Four posts carry an air grinder, and this piece ties them to a tool changer's plate. Datum: its face on that plate.

The plate has a Ø54.96 pilot, 3 mm high, four M5 threads 10 deep on radius 31.5 at 0° and every 90°, and a clearance hole for a 5 mm dowel on the same radius at 30°. A cam in the middle can rise 4 mm above the datum. The M5 × 25 screws go in from the grinder's side.

The posts are Ø20, on radius 50 at 45° and every 90°, with ends 23 mm above the datum. An M8 × 30 screw from below holds each and must bite 16 mm. No head may stand out below.

An air elbow hangs 30 mm above the datum. Room is Ø140. Knocks at the cutter bring 31 N m to the plate joint. The whole tool must stay light. Five a year, indoors.

Two bolt circles, one for the posts and one for the plate, make this a plain thick disc: aluminium 6061-T6, Ø130 × 25. Rim, mounting face and pilot recess are turned in one chucking, and the disc stays bare.

The recess is Ø55 × 4.5. It centres the plate with 0.04 mm of play and clears the rising cam by 0.5.

Posts stand in sockets Ø20.2 × 2, which place them while the screws go in. The M8 heads are sunk 9 mm from below. That leaves 14 mm of metal under each and 16 mm of screw in the post. Outside the counterbores 8 mm of rim remains.

The M5 heads are sunk 8 mm from above, so a 25 mm screw bites 8 mm. The worst one sees 31 / (2 × 0.0315) = 490 N. The dowel is pressed in here.

The part in FreeCAD (millimetres):

```python
"""Base disc."""

import FreeCAD as App
import Part
from FreeCAD import Vector
from math import cos, hypot, radians, sin, tan

PIN_PRESS = 0.02
CLEAR = {1.6: 1.8, 3: 3.4, 4: 4.5, 5: 5.5, 6: 6.6, 8: 9}
COUNTERBORE = {4: 7.5, 5: 9.5, 6: 11, 8: 14}
BREAK = 0.3  # chamfer on the mouths of holes that a hand meets
PLATE_PILOT = 55
PLATE_PILOT_H = 3
MOUNT_R = 31.5
MOUNT_SEAT = 17
MOUNT_DOWEL, MOUNT_DOWEL_ANGLE, MOUNT_DOWEL_DEPTH = 5, 30, 6
DISC_D = 130
DISC_H = 25
POST_R = 50
POST_ANGLE = 45
SOCKET_D, SOCKET_EDGE = 20.2, 0.6
SOCKET_H = 2
POST_SINK = 9
DISC_OUT = [(DISC_D, 0, 0.5), (DISC_D, DISC_H, 0.7)]
BASE_IN = [(PLATE_PILOT, 0, 0.5), (PLATE_PILOT, PLATE_PILOT_H + 1.5)]


def corners(contour, bore=False):
    """A contour's points (diameter, z), with its chamfers worked out."""
    points = []
    for k, (d, z, *edge) in enumerate(contour):
        if not edge:
            points.append((d, z))
            continue
        for n in (k - 1, k + 1):
            if 0 <= n < len(contour):
                share = edge[0] / hypot((contour[n][0] - d) / 2, contour[n][1] - z)
                points.append((d + (contour[n][0] - d) * share, z + (contour[n][1] - z) * share))
            else:
                points.append((d + edge[0] * (2 if bore else -2), z))
    return points


def half_section(contour, bore=False):
    points = [Vector(d / 2, 0, z) for d, z in corners(contour, bore)]
    start = Vector(0, 0, points[0].z)
    end = Vector(0, 0, points[-1].z)
    return Part.Face(Part.makePolygon([start, *points, end, start]))


def bore_section(contour):
    return half_section(contour, bore=True)


def revolved(section):
    return section.revolve(Vector(0, 0, 0), Vector(0, 0, 1), 360)


def polar(r, angle):
    return r * cos(radians(angle)), r * sin(radians(angle))


def circle_of(r, start=0, count=4):
    return [polar(r, start + k * 360 / count) for k in range(count)]


def on_top(points, z):
    return [App.Placement(Vector(x, y, z), App.Rotation()) for x, y in points]


def from_below(points, z):
    return [App.Placement(Vector(x, y, z), App.Rotation(Vector(1, 0, 0), 180)) for x, y in points]


def hole(d, depth, point=False):
    """Cutting tools for a hole that goes down from the origin."""
    tools = [Part.makeCylinder(d / 2, depth, Vector(0, 0, -depth))]
    if point:
        h = d / 2 / tan(radians(70))
        tools.append(Part.makeCone(0, d / 2, h, Vector(0, 0, -depth - h)))
    return tools


def pilot_drill(d):
    return round(d - 0.2, 1)


def dowel_hole(d, depth):
    return hole(d, depth) + hole(pilot_drill(d), depth + 1, point=True)


def mouth(d, edge=BREAK):
    return [Part.makeCone(d / 2 - edge, d / 2 + edge, 2 * edge, Vector(0, 0, -2 * edge))]


def screw_hole(size, sink, through, broken=False):
    tools = hole(COUNTERBORE[size], sink) + hole(CLEAR[size], through)
    if broken:
        tools += mouth(COUNTERBORE[size])
    return tools


def post_socket():
    edge = Part.makeCone(SOCKET_D / 2, SOCKET_D / 2 + SOCKET_EDGE, SOCKET_EDGE, Vector(0, 0, -SOCKET_EDGE))
    return hole(SOCKET_D, SOCKET_H) + [edge]


def cut_at(shape, places, tools):
    for place in places:
        for tool in tools:
            shape = shape.cut(tool.transformed(place.toMatrix()))
    return shape


disc = revolved(half_section(DISC_OUT))
disc = disc.cut(revolved(bore_section(BASE_IN)))
disc = cut_at(disc, on_top(circle_of(POST_R, POST_ANGLE), DISC_H), post_socket())
disc = cut_at(
    disc,
    from_below(circle_of(POST_R, POST_ANGLE), 0),
    screw_hole(8, POST_SINK, DISC_H, broken=True),
)
disc = cut_at(
    disc,
    on_top(circle_of(MOUNT_R), DISC_H),
    screw_hole(5, DISC_H - MOUNT_SEAT, DISC_H, broken=True),
)
disc = cut_at(
    disc,
    from_below([polar(MOUNT_R, MOUNT_DOWEL_ANGLE)], 0),
    dowel_hole(MOUNT_DOWEL - PIN_PRESS, MOUNT_DOWEL_DEPTH),
)

result = disc.removeSplitter()
Part.show(result)
```
